In the open turret of a robot, a fixed steel tube brings the cable harness up through the floor. A lip seal closes the gap between tube and turning turret, and dripping coolant must not reach it. The harness also twists and bends over the tube's end, up to 165° each way.

Heights are from the tube's upper end, distances from its axis:
- Tube: 45 mm outside, 38.1 mm bore. It doesn't turn.
- Collar round the seal: 62 mm outside, its top at −8 mm. It turns with the turret.
- Turret floor: at −17 mm.
- A motor pad that turns with the turret has its nearest face 38.5 mm from the axis.
- The largest plug drawn through the tube needs 36 mm.

The part must shed water outside the collar and protect the cables from the tube's edge. 300 are needed a year.

One piece can do both jobs: a roof over the seal and a smooth mouth for the cables. Printed in PA12 powder it needs no mould, and nylon is kind to cable sheaths.

A socket 45.2 mm wide and 6 mm deep fits over the tube's end, with 0.1 mm all round for glue. The roof slopes outward to a skirt 70 mm across, which hangs down 12 mm. It thus overlaps the collar by 4 mm and ends 5 mm above the floor. With 2 mm walls, the skirt runs 2 mm clear of the collar and 3.5 mm clear of the motor pad.

The mouth is 37.5 mm wide. That passes the 36 mm plug and covers the tube's 38.1 mm edge, so the cables bend over nylon and not over steel. Its upper edge is rounded to 4 mm where they bend over it.

The part in CadQuery (millimetres):

```python
"""Tube cap."""

import cadquery as cq

J1_TUBE = dict(od=45, bore=38.1, flange=74, thick=5, length=135, screws=(60, 4, 4))
TUBE_CAP = dict(od=70, bore=37.5, socket=6, top=5, skirt=12, wall=2)


def make_tube_cap():
    """It sits on the end of the J1 tube, at z = 0: its mouth guides the harness, and its skirt hangs over the turret's collar."""
    rim, wall, socket = TUBE_CAP["od"] / 2, TUBE_CAP["wall"], J1_TUBE["od"] / 2 + 0.1
    section = [
        (TUBE_CAP["bore"] / 2, 0),
        (socket, 0),
        (socket, -TUBE_CAP["socket"]),
        (socket + wall, -TUBE_CAP["socket"]),
        (socket + wall, 0),
        (rim - wall, -2),
        (rim - wall, -TUBE_CAP["skirt"]),
        (rim, -TUBE_CAP["skirt"]),
        (rim, 0),
        (socket + wall, TUBE_CAP["top"]),
        (TUBE_CAP["bore"] / 2, TUBE_CAP["top"]),
    ]
    cap = cq.Workplane("XZ").polyline(section).close().revolve(360, (0, 0, 0), (0, 1, 0))
    cap = cap.faces(">Z").edges(cq.selectors.RadiusNthSelector(0)).fillet(4)
    cap = cap.faces(">Z").edges(cq.selectors.RadiusNthSelector(-1)).fillet(3)
    cap = cap.edges(cq.selectors.RadiusNthSelector(-1)).edges(">Z").fillet(2)
    return cap


result = make_tube_cap()
```
